- Job: grips the round root of a drone's arm between two body plates that are 40 mm apart. Pieces work in facing pairs, two pairs to an arm.
- The root is 30 mm in diameter and lies midway between the plates.
- M4 bolts through both plates pass 19.5 mm either side of the root's axis and draw the pair together.
- At one pair the root must be kept from turning. It has a 4.1 mm hole in its underside, with 3 mm of wall, for a 4 x 8 mm steel dowel.
- Worst load on a pair: 950 N at right angles to the plates, plus vibration.
- Along the arm there is room for 10 mm; across it, for 54 mm.
- 1,440 a year.

The pair must close on the root before its own faces meet. Each piece is therefore 19.5 mm high, which leaves a 1 mm gap at the middle, with half of a 30 mm bore in its face.

I mill it from 6061-T6, 48 mm wide and 8 mm thick. The bearing pressure is 950 / (30 x 8) = 4 MPa, so more thickness would only add weight. The 4.5 mm bolt holes keep 2.25 mm of wall to the bore and the same to the ends.

A 3.97 mm hole in the middle holds the dowel by a press fit. The metal there is 5 mm thick, so an 8 mm dowel stands 3 mm into the root. Every piece has this hole, so a single version serves all places.

An extrusion would suit the profile, but 1,440 slices of 8 mm are under 12 m a year, too little for a die.

CAD program (FreeCAD, mm):

```python
"""Arm clamp."""

import FreeCAD as App
import Part
from FreeCAD import Vector

CLEAR = {3: 3.4, 4: 4.5, 5: 5.5, 6: 6.6, 8: 9}
BAY_H = 40
CLAMP_T = 8
CLAMP_W = 48
CLAMP_PITCH = 39
CLAMP_GAP = 1
DOWEL_SEAT = 3.97
TUBE_D = 30


def rod(d, start, way, length):
    return Part.makeCylinder(d / 2, length, Vector(*start), Vector(*way))


def drill(shape, d, start, way, depth):
    return shape.cut(rod(d, start, way, depth))


clamp = Part.makeBox(
    CLAMP_W,
    (BAY_H - CLAMP_GAP) / 2,
    CLAMP_T,
    Vector(-CLAMP_W / 2, CLAMP_GAP / 2, -CLAMP_T / 2),
)
corners = [e for e in clamp.Edges if e.BoundBox.ZLength > CLAMP_T / 2]
clamp = clamp.makeFillet(1.5, corners)
clamp = drill(clamp, TUBE_D, (0, 0, -CLAMP_T), (0, 0, 1), 2 * CLAMP_T)
for x, d in ((-CLAMP_PITCH / 2, CLEAR[4]), (0, DOWEL_SEAT), (CLAMP_PITCH / 2, CLEAR[4])):
    clamp = drill(clamp, d, (x, 0, 0), (0, 1, 0), BAY_H / 2)

result = clamp.removeSplitter()
Part.show(result)
```
